Six of these carry the steel deck of a benchtop instrument above its steel floor pan, with a thin plastic base in between. Measure from the top of the pan. The deck's underside is at 52.5 mm. The base's skin lies from 50 to 52.5, with a 10 mm hole at each pillar. The deck must rest on metal, never on the plastic; yet the pillar also has to hold the base up, on a rubber washer (8 x 16 x 3 mm) squeezed by a fifth, so that a spill on the base can't run down to the mains parts below.

Pan and deck are each 2 mm thick with 4.5 mm holes for M4 screws, 10 long from below and 12 from above. Each pillar bears up to 100 N. 1,800 a year.

Two heights have to be right: the deck's seat, and the ledge under the washer. A turned pillar gives both on one piece.

I take 16 mm aluminium bar, the washer's own outside diameter. The shoulder is at 47.6 mm: 50 less the washer's squeezed 2.4. Above it an 8 mm spigot fills the washer's bore, passes the base's 10 mm hole with 1 mm all round for the plastic to grow in the warm, and ends at 52.5 under the deck. Tightening the deck therefore can't crush the seal further.

Both ends are tapped M4, 12 mm deep. The longer screw enters by 10, so neither bottoms. The spigot keeps 2 mm of wall round its thread, ample for 100 N. The bar is sawn, its foot faced and tapped, then the spigot turned and tapped.

The model, in FreeCAD:

```python
"""Pillar. Its spigot passes the base, so that the deck is screwed down on metal; its shoulder holds the base up on a rubber seal."""

import math
import FreeCAD as App
import Part
from FreeCAD import Vector

WALL = 2.5  # formed and moulded covers
WELL_Z = 58
STEEL, FOOT_H = 2, 3.5
FLOOR_Z = FOOT_H + STEEL
PILLAR_D, SPIGOT_D, PILLAR_L, PILLAR_THREAD = 16, 8, WELL_Z - FLOOR_Z, 12
BASE_SEAL_T = 3  # squeezed by a fifth
PILLAR_SHOULDER = PILLAR_L - WALL - 0.8 * BASE_SEAL_T
THREAD = {2.5: 0.45, 3: 0.5, 4: 0.7, 5: 0.8, 6: 1.0}  # pitches


def tapped(shape, face, depth, d):
    """Blind threads from a face; the tap drill goes three pitches further."""
    start, direction = Vector(0, 0, face), Vector(0, 0, math.copysign(1, depth))
    thread = Part.makeCylinder(d / 2, abs(depth), start, direction)
    drill = Part.makeCylinder((d - THREAD[d]) / 2, abs(depth) + 3 * THREAD[d], start, direction)
    return shape.cut(thread).cut(drill)


def lathe(*profile):
    """Revolves a profile of (radius, z) about the z axis."""
    points = [Vector(u, 0, v) for u, v in profile]
    face = Part.Face(Part.makePolygon(points + points[:1]))
    return face.revolve(Vector(0, 0, 0), Vector(0, 0, 1), 360)


r, spigot = PILLAR_D / 2, SPIGOT_D / 2
pillar = lathe((0, 0), (r - 0.5, 0), (r, 0.5), (r, PILLAR_SHOULDER), (spigot, PILLAR_SHOULDER), (spigot, PILLAR_L - 0.3), (spigot - 0.3, PILLAR_L), (0, PILLAR_L))
pillar = tapped(pillar, 0, PILLAR_THREAD, 4)
pillar = tapped(pillar, PILLAR_L, -PILLAR_THREAD, 4)

result = pillar
Part.show(result)
```
